Two folding blades of a drone's propeller are held between a lower and an upper plate, and this is the upper one. With the origin on the rotor's axis, at the flat top of the lower plate's 54 × 40 mm centre block, the blades pivot on M8 bolts at x = ±55, each with a steel sleeve that ends at z = 0 and a 30 mm plastic washer on the blade's eye just below; four M6 screws at (±19, ±12.5) go down into the motor. At full speed, about 2,260 rpm, each blade pulls outward with 8 kN, shared by the two plates, and lifts 275 N, in rain, dust and spray; 4,000 a year.

Half of each blade's pull, 4 kN, runs through this plate from one pivot to the other. It does so at every flight, so I want sound metal: forged 6061-T6, anodised.

The plate is 7.1 mm thick. Its outline narrows to 32 mm between centre and pivots, which leaves about 220 mm²; 4 kN is then 18 MPa. The lift also bends the plate, so a rib 8 mm wide and 3 mm high runs along the top from pivot to pivot. How the plates share that bending is to be tested.

Round the pivots the plate widens to 40 mm, so it covers the 30 mm washers. A 22 mm boss raises each bolt's seat by 3.5 mm.

Only the underside is faced, since it has to bear evenly on the centre block and the sleeves. All six holes are drilled from there in the same setting: 8.2 mm for the pivots and 6.6 mm for the screws. The top stays as forged.

CAD program (build123d, mm):

```python
"""Upper clamp. The program's z = 0 lies 142.9 mm below the brief's origin, so the faced underside is at z = 142.9."""

from collections import namedtuple
from functools import cache
from build123d import *

Hole = namedtuple("Hole", "at along d depth tap sink fine", defaults=(0, 0, 0))
PITCH = {3: 0.5, 4: 0.7, 5: 0.8, 6: 1, 8: 1.25, 10: 1.5, 12: 1.75}
DOWN = (0, 0, -1)
SIDES = (1, -1)
FORGE_DRAFT = 3
STOCK = 1
EYE_T = 14
BLADE_Z = 134
WASHER_T = 1.9  # 2 mm of PTFE, squeezed by the pivot bolt until the clamp sits on the sleeve
PIVOT_X = 55
BOSS_TOP = 153.5
HUB_POST = (27, 20)
PLATE_Z = (BLADE_Z - EYE_T / 2 - WASHER_T, BLADE_Z + EYE_T / 2 + WASHER_T, 150)
PROP_SCREWS = [(x * 19, y * 12.5) for x in SIDES for y in SIDES]


def both(half):
    """An outline from its half at +y."""
    return [*half, *((x, -y) for x, y in reversed(half))]


def outline(points, radius=0):
    anticlockwise = sum(a[0] * b[1] - a[1] * b[0] for a, b in zip(points, [*points[1:], points[0]])) > 0
    with BuildSketch() as flat:
        Polygon(*(points if anticlockwise else points[::-1]), align=None)
        if radius:
            fillet(flat.vertices(), radius)
    return flat.sketch


def oblong(wide, high, radius=0, at=(0, 0)):
    return outline([(at[0] + x * wide / 2, at[1] + y * high / 2) for x, y in ((-1, -1), (1, -1), (1, 1), (-1, 1))], radius)


def disc(d, at=(0, 0)):
    with BuildSketch() as flat:
        with Locations(at):
            Circle(d / 2)
    return flat.sketch


def rod(d, at, along, length, end_d=None):
    """A cylinder, or with end_d a cone."""
    plane = Plane(Vector(at), z_dir=Vector(along))
    return Solid.make_cone(d / 2, end_d / 2, length, plane) if end_d is not None else Solid.make_cylinder(d / 2, length, plane)


def prism(sketch, start, end, taper=0, edge=0, plane=Plane.XY):
    """The sketch drawn from start to end over the plane, narrowing by the taper, its far edge rounded."""
    way = Axis(plane.offset(start).origin, plane.z_dir * (end - start))
    with BuildPart() as body:
        extrude(plane.offset(start) * sketch, abs(end - start), dir=way.direction)
        if taper:
            draft(body.faces().sort_by(way)[1:-1], Plane(way.position, z_dir=way.direction), taper)
        if edge:
            fillet(body.faces().sort_by(way)[-1].edges(), edge)
    return body.part


def bores(holes):
    """The room that drills and taps leave; a thread is plain, and its drill goes on to the hole's depth."""
    cuts = []
    for h in holes:
        mouth, way = Vector(h.at), Vector(h.along)
        cuts.append(rod(h.d, mouth, way, h.tap or h.depth))
        if h.tap and h.depth > h.tap:
            cuts.append(rod(h.d - PITCH[h.d], mouth + way * h.tap, way, h.depth - h.tap))
        if h.sink:
            cuts.append(rod(h.sink, mouth, way, (h.sink - h.d) / 2 + 0.5, h.d - 1))
    return cuts


def clamp_plan():
    return outline(both([(PIVOT_X + 19, 12), (PIVOT_X + 8, 20), (PIVOT_X - 12, 20), (HUB_POST[0] + 6, 16), (HUB_POST[0] - 2, 23), (2 - HUB_POST[0], 23),
                         (-HUB_POST[0] - 6, 16), (12 - PIVOT_X, 20), (-PIVOT_X - 8, 20), (-PIVOT_X - 19, 12)]), 5)


CLAMP_SCREW_HOLES = [Hole((x, y, PLATE_Z[2]), DOWN, 6.6, 40) for x, y in PROP_SCREWS]
PIVOT_HOLES = [Hole((s * PIVOT_X, 0, BOSS_TOP), DOWN, 8.2, 15) for s in SIDES]


@cache
def upper_clamp_forging():
    with BuildPart() as clamp:
        add(prism(clamp_plan(), PLATE_Z[1] - STOCK, PLATE_Z[2], FORGE_DRAFT))
        chamfer(clamp.faces().sort_by(Axis.Z)[-1].edges(), 1.5)
        add([prism(disc(22, (s * PIVOT_X, 0)), PLATE_Z[2], BOSS_TOP, 20) for s in SIDES])
        add(prism(oblong(2 * PIVOT_X, 8), PLATE_Z[2], PLATE_Z[2] + 3, 15))  # rib
    return clamp.part


with BuildPart() as clamp:
    add(upper_clamp_forging())
    split(bisect_by=Plane.XY.offset(PLATE_Z[1]), keep=Keep.TOP)
    add(bores(CLAMP_SCREW_HOLES + PIVOT_HOLES), mode=Mode.SUBTRACT)

result = clamp.part
```
